Where a robot's water cannon meets its deck, a ring must carry the cannon and close the joint on the water pipe below. Heights are from the deck's top face.

From below, a round pilot of 99.9 diameter rises 9 through the deck. It carries an O-ring between 2.5 and 5.7, which seals in your bore. Eight M12 threads lie under the deck on a 160 circle, the first 22.5 degrees from the robot's side-to-side axis. The deck's holes for those bolts are 20 wide and must be covered.

On top, a hollow stainless column is welded to you. It has a register 89.8 in diameter and 6 long, and a foot of 134. Nothing else stands within 125 of the axis.

The jet pushes back with 1,600 N, 212 above the deck, at 8 bar. The test pressure is 12 bar. It works outdoors with fire water; 50 a year.

This ring is a seal housing, a bolted joint and a welding seat in one. 304 stainless matches the column for welding and resists the water. All its working surfaces but the bolt holes are concentric, so it is turned from a sawn ring and then drilled.

I take the DN80 PN16 outline, 200 across, which goes with the 160 circle and covers the deck's wide holes, whose edges reach 180. The 18 mm thickness divides in two. The lower 10 is bored to 100 for the pilot and its O-ring, which leaves 1 mm above the pilot. The upper 8 is bored to 90 and centres the column's register. A chamfer at the mouth leads the O-ring in.

Eight 13.5 holes take M12 bolts. The jet's moment is 1,600 × 0.212 = 339 N m, at most 4 × 339 / (8 × 0.16) = 1.06 kN a bolt. Pressure at 8 bar adds 0.79 kN, light work for M12.

The part in FreeCAD (millimetres):

```python
"""Pedestal flange."""

import math
import FreeCAD as App
import Part
from FreeCAD import Vector

CLEARANCE = {3: 3.4, 4: 4.5, 5: 5.5, 6: 6.6, 8: 9, 10: 11, 12: 13.5, 16: 18}  # ISO 273, medium, except M16, which would be 17.5
FLANGE_D, FLANGE_T, FLANGE_PCD, FLANGE_BOLTS, FLANGE_THREAD = 200, 18, 160, 8, 12  # outline and bolt circle of EN 1092-1 DN80 PN16, with smaller bolts
LEAD_IN = 0.5
FEED_PILOT = 100


def sin(degrees):
    return math.sin(math.radians(degrees))


def cos(degrees):
    return math.cos(math.radians(degrees))


def polar(d, angles):
    return [(d / 2 * cos(a), d / 2 * sin(a)) for a in angles]


def bolt_circle(d, count, start=0):
    return polar(d, [start + 360 * k / count for k in range(count)])


def half_section(*rows):
    """The section of a turned piece about Z. Each row is a corner: diameter, z, and its chamfer if it has one."""
    spots = [Vector(row[0] / 2, 0, row[1]) for row in rows]
    points = []
    for k, (row, spot) in enumerate(zip(rows, spots)):
        beside = (spots[k - 1], spots[(k + 1) % len(spots)])
        points += [spot + (other - spot).normalize() * row[2] for other in beside] if len(row) > 2 else [spot]
    return Part.Face(Part.makePolygon(points + points[:1]))


PEDESTAL_BOLTS = bolt_circle(FLANGE_PCD, FLANGE_BOLTS, 22.5)

section = half_section((FEED_PILOT, 0, 1), (FLANGE_D, 0, 1), (FLANGE_D, FLANGE_T, 2), (90, FLANGE_T, LEAD_IN), (90, 10), (FEED_PILOT, 10))
flange = section.revolve(Vector(0, 0, 0), Vector(0, 0, 1), 360)
for x, y in PEDESTAL_BOLTS:
    flange = flange.cut(Part.makeCylinder(CLEARANCE[FLANGE_THREAD] / 2, FLANGE_T, Vector(x, y, 0)))

result = flange
Part.show(result)
```
